A camera's video encoder gives off 0.85 W inside a small closed ABS pod, in air up to 35 °C. This piece must carry the heat to the pod's walls. From the tilt axis: x to the drone's own left, z up, f forward.

- Encoder board: 12 x 11 mm, centred at x 2.6, z 5.6, its back at f 5.2.
- Pod, where its halves meet at f 0: inner roof at z 11.8, inner floor at z −16.2; clear width 21.8 mm, narrowing to 18.6 mm at the floor. Draft brings each wall in by 0.1 mm at f 5.2.
- A servo fills x −4.3 to 9.2, z −11.2 to 3.3, from f 3.3 back.
- A rib at z −2.6 to −1.6 blocks the way except for a notch from x −2.4 to 6.4.
- Screw bosses of 3.3 mm stand at (x, z) = (−6.9, 5.2), (−6.9, −9.2) and (6.2, −13.9); the first two are webbed to the side wall.
- It adds weight to a tilting, flying part: keep it light.
- 100,000 a year.

The heat starts at one small board and must leave through thin plastic, so it has to be spread over roof and floor. Aluminium 1050 conducts well, weighs little and bends without cracking. At this volume a progressive die cuts and bends it from strip. Black anodising helps it radiate.

The piece is a channel of 0.4 mm sheet. Its web is stuck to the encoder's back with thermally conductive silicone and stays 1.5 mm clear of the servo. The upper flange is 8.8 mm deep and the lower 4.9 mm, each 0.3 to 0.4 mm from the pod's wall.

With air in those two gaps, the piece would not carry the heat to the walls. Over the flanges' 200 mm² the heat would drop 0.85 × 0.00035 / (0.028 × 200 × 10⁻⁶) = about 53 K there. So the same silicone, of at least 1 W/(m K), fills both gaps from f 0 forward. It is run in from behind before the pod's rear half goes on, and none is put behind f 0, so that this half still comes off. The filling adds about 0.1 g. Half the heat then drops 0.43 × 0.00035 / (1 × 55 × 10⁻⁶) = about 3 K at the lower flange, and less at the upper.

The outline steps in past the three bosses. At the rib it narrows to an 8.4 mm waist, 0.2 mm clear of the notch each side, which also locates it. Half the heat going 16 mm through that narrowest section drops 0.43 × 0.016 / (220 × 3.4 × 10⁻⁶) = about 9 K, so thicker sheet would gain little. The encoder's temperature remains to be tested.

CAD program (build123d, mm):

```python
"""Heat spreader, about the tilt axis. The nose points to -y, so the brief's f is -y."""

import math
from build123d import *

WALL, THIN = 1.2, 1.0
DRAFT = 1
ADD = Mode.ADD
KEEP = Mode.INTERSECT
RUN = 0.2
CAMERA_H = 3
POD = [(10.2, -17.2, 3), (11.9, -1, 20), (11.9, 12.8, 3)]  # half outline about the tilt axis: x, z, radius
POD_FRONT = 13
POD_BACK = 10
ENCODER_BOARD = (12, 11, 1.6)  # behind the camera's holder
BEZEL_T = 1
ENCODER_BACK = BEZEL_T + WALL - POD_FRONT + CAMERA_H + 1 + ENCODER_BOARD[2]
SERVO_RIB, RIB_NOTCH = (-2.6, -1.6), (-2.4, 6.4)  # the rib's two faces, and the ends of its notch
# Thermally conductive silicone fills the wall gap from f 0 forward
SPREADER = dict(t=0.4, radius=0.4, half=8.4, flank=-4.8, foot=(-7.2, 4.1), shoulders=(7.4, -11.6), ends=(3.6, -0.3), wall_gap=0.4)
SPREADER_Z = (POD[2][1] - THIN - SPREADER["wall_gap"], POD[0][1] + THIN + SPREADER["wall_gap"])
ALONG_X, ALONG_Y = Plane.YZ, Plane.XZ  # sketches (y, z) raised along +x, and (x, z) raised along -y


def lean(height, draft=DRAFT):
    return abs(height) * math.tan(math.radians(draft))


def outline(corners, z=0, inset=0, plane=Plane.XY, slope=(0, 0)):
    """A sketch through corners (x, y, radius), moved in by inset, at the height z, sloping along x and y."""
    points = [Vector(c[0], c[1]) for c in corners]
    sense = 1 if sum(a.cross(b).Z for a, b in zip(points, points[1:] + points[:1])) > 0 else -1
    lift = lambda p: plane.from_local_coords((p.X, p.Y, z + slope[0] * p.X + slope[1] * p.Y))
    bends = []
    for k, p in enumerate(points):
        into, out = (p - points[k - 1]).normalized(), (points[(k + 1) % len(points)] - p).normalized()
        inward = Vector(-into.Y - out.Y, into.X + out.X) * (sense / (1 + into.dot(out)))
        p, turn = p + inward * inset, math.atan2(into.cross(out).Z, into.dot(out))
        convex = math.copysign(1, turn) * sense
        if len(corners[k]) > 2 and corners[k][2]:
            r = max(corners[k][2] - convex * inset, 0.2)
            run, rise = r * math.tan(abs(turn) / 2), r / math.cos(turn / 2) - r
            bends.append([lift(q) for q in (p - into * run, p + inward.normalized() * (convex * rise), p + out * run)])
        else:
            bends.append([lift(p)])
    edges = []
    for bend, following in zip(bends, bends[1:] + bends[:1]):
        if len(bend) > 1:
            edges.append(Edge.make_three_point_arc(*bend))
        edges.append(Edge.make_line(bend[-1], following[0]))
    return Face(Wire(edges))


def tiers(corners, levels, plane=Plane.XY, mode=ADD):
    """An outline lofted through levels (height, inset)."""
    loft([outline(corners, z, inset, plane) for z, inset in levels], ruled=True, mode=mode)


def prism(corners, z0, z1, draft=DRAFT, inset=0, plane=Plane.XY, mode=ADD):
    """An outline raised from z0 to z1, narrowing by the draft."""
    tiers(corners, [(z0, inset), (z1, inset + math.copysign(lean(z1 - z0, draft), draft))], plane, mode)


def spreader_edges():
    """Corners (x, z, radius) of the heat spreader's edges on -x and +x, from the top down, past the screw bosses and the rib."""
    r, half, flank, foot, (upper, lower) = (SPREADER[size] for size in ("radius", "half", "flank", "foot", "shoulders"))
    over, under = SERVO_RIB[1] + RUN, SERVO_RIB[0] - RUN
    waist = lambda edge, x: [(edge, over, r), (x, over, r), (x, under, r), (edge, under, r)]
    return ([(-half, upper, r), (flank, upper, r), *waist(flank, RIB_NOTCH[0] + RUN), (flank, lower, r), (foot[0], lower, r)],
            [*waist(half, RIB_NOTCH[1] - RUN), (half, lower, r), (foot[1], lower, r)])


t, r, half, (top, low), (top_end, low_end) = SPREADER["t"], SPREADER["radius"], SPREADER["half"], SPREADER_Z, SPREADER["ends"]
near, far = spreader_edges()
with BuildPart() as spreader:
    prism([(top_end, top), (ENCODER_BACK, top, r + t), (ENCODER_BACK, low, r + t), (low_end, low),
           (low_end, low + t), (ENCODER_BACK + t, low + t, r), (ENCODER_BACK + t, top - t, r), (top_end, top - t)], -half - 1, half + 1, 0, plane=ALONG_X)
    prism([(-half, top + 1), *near, (near[-1][0], low - 1), (far[-1][0], low - 1), *far[::-1], (half, top + 1)], -POD_BACK, POD_FRONT, 0, plane=ALONG_Y, mode=KEEP)

result = spreader.part
```
